A clear dirt box, 176 mm wide, needs a hinged lid that seals it, serves as the handle by which the owner lifts it out of a cleaning robot, and carries a 6 x 3 mm magnet that tells the robot it is in. From the robot's centre at the floor, y rearward, the box's rim lies at z 73 from y 22.1 to 89.2, with a 1.5 mm foam seal, 3.2 mm wide, to be squeezed to 1 mm; its hinge lugs hold 2 mm pins at x −90.7, z 74, with gaps of 6 mm at y 36 and 75, and a ledge 14 mm wide at y 56 stands out to x 88.9 with its underside at z 61. The magnet belongs at x 58, y 30, the robot's own cover comes down to z 77, the lid should stop by itself at 120°, and 300,000 are wanted a year.

There is no height for a handle above the box, so the grip goes downward: two wells, 16 × 26 mm and 7.5 mm deep, leave a bridge between them for finger and thumb. The plate is 2 mm thick with its underside at z 74, which squeezes the seal to 1 mm and stays 1 mm below the robot's cover. A thin rim inside the seal places the seal; it stands 1.5 mm clear of the box's wall, so it is the hinge that places the lid.

On one side two knuckles turn on the pins, and their tails meet the box's wall at 120°. On the other a latch hangs down and hooks 0.8 mm under the ledge. It is 13 mm long and 1.25 mm thick, so opening it strains the root by 1.5 × 1.25 × 0.8 / 13², about 0.9%, which polycarbonate takes again and again.

A short collar, 0.1 mm wider than the magnet, places it, and glue holds it. The lid is injection moulded; a window above the barb lets the tool form it without a slide, and two side cores make the hinge holes. The steel that reaches down through the window also forms the latch's inner face, which therefore leans 0.15 mm inward on its way down, from x 89.35 at its root and the window's edge to 89.2 at the barb. That gives the steel a draft of 0.7°; with the root at 89.1 the face would lean 0.1 mm outward and catch it.

The model, in CadQuery:

```python
"""Bin lid."""

import cadquery as cq

DRAFT, STEEP = 1.0, 0.6
MAGNET = (58, 30)
MAGNET_SIZE = (6, 3)
BIN_X, BIN_Y, BIN_Z, BIN_WALL = 88, (22.1, 46.1, 89.2), (12, 57.5, 74), 2
SEAL_W = 3.2
BIN_HINGE = (-90.7, 74)
BIN_HINGE_Y = (36, 75)
BIN_PIN = (2, 12)
BIN_LATCH_Y = 56
BIN_LATCH_W = 14
BIN_CATCH = 61


def rect(width, height, r):
    return cq.Sketch().rect(width, height).vertices().fillet(r)


def bin_outline(inset=0.0):
    return rect(2 * (BIN_X - inset), BIN_Y[2] - BIN_Y[0] - 2 * inset, max(4 - inset, 0.6))


(y0, _, y2), top, (x, z) = BIN_Y, BIN_Z[2], BIN_HINGE
middle, inset, half, face = (y0 + y2) / 2, SEAL_W + 0.3, BIN_LATCH_W / 2, BIN_X + 1.1

lid = cq.Workplane("XY", origin=(0, middle, top)).placeSketch(bin_outline()).extrude(BIN_WALL)
lip = (
    cq.Workplane("XY", origin=(BIN_X - 1, BIN_LATCH_Y, top))
    .box(face + 1.6 - (BIN_X - 1), BIN_LATCH_W + 6, BIN_WALL, centered=(False, True, False))
    .edges("|Z and >X")
    .fillet(1)
)
lid = lid.union(lip)

seal = cq.Workplane("XY", origin=(0, middle, top)).placeSketch(bin_outline(inset)).extrude(-5, taper=DRAFT)
seal_inside = (
    cq.Workplane("XY", origin=(0, middle, top)).placeSketch(bin_outline(inset + 1.3)).extrude(-5, taper=-DRAFT)
)
lid = lid.union(seal.cut(seal_inside))

# Two wells for finger and thumb
for well_x in (-20, 20):
    well = cq.Workplane("XY", origin=(well_x, middle, top)).placeSketch(rect(19, 29, 4.5)).extrude(-7, taper=2)
    hollow = (
        cq.Workplane("XY", origin=(well_x, middle, top + BIN_WALL))
        .placeSketch(rect(16, 26, 3))
        .extrude(-(BIN_WALL + 5.5), taper=2)
    )
    lid = lid.union(well).cut(hollow)

magnet_ring = (
    cq.Workplane("XY", origin=(*MAGNET, top))
    .circle(MAGNET_SIZE[0] / 2 + 1.3)
    .circle(MAGNET_SIZE[0] / 2 + 0.05)
    .extrude(-MAGNET_SIZE[1])
)
lid = lid.union(magnet_ring)

# Two knuckles, whose tails stop the open lid on the bin's wall
tail = cq.Workplane("XY", origin=(x - 5.5, 0, z)).box(
    1 - BIN_X - (x - 5.5), 5.6, BIN_WALL, centered=(False, True, False)
)
pin_hole = cq.Workplane("XZ", origin=(x, 0, z)).circle(BIN_PIN[0] / 2 + 0.1).extrude(5, both=True)
knuckle = cq.Workplane("XZ", origin=(x, 0, z)).circle(2.3).extrude(2.8, both=True).union(tail).cut(pin_hole)
for y in BIN_HINGE_Y:
    lid = lid.union(knuckle.translate((0, y, 0)))

# The latch hangs beside a window, through which the mould forms its square barb.
# Its inner face leans in from root to barb, so that this steel draws out upward.
catch, root = BIN_CATCH - 0.05, face + 0.25
latch = (
    cq.Workplane("XZ", origin=(0, BIN_LATCH_Y, 0))
    .polyline(
        [
            (root, top),
            (face + 0.1, catch),
            (face - 1, catch),
            (face - 1, catch - 0.6),
            (face + 0.6, catch - 3),
            (face + 1.3, catch - 3),
            (face + 1.5, top),
        ]
    )
    .close()
    .extrude(half + 1, both=True)
)
latch_sides = (
    cq.Workplane("XY", origin=(50, BIN_LATCH_Y, top)).rect(100, BIN_LATCH_W).extrude(catch - 4 - top, taper=STEEP)
)
lid = lid.union(latch.intersect(latch_sides))
window = cq.Workplane("XY", origin=(face - 1.3, BIN_LATCH_Y, top)).box(
    root - (face - 1.3), BIN_LATCH_W + 0.4, BIN_WALL, centered=(False, True, False)
)
lid = lid.cut(window)

result = lid
```
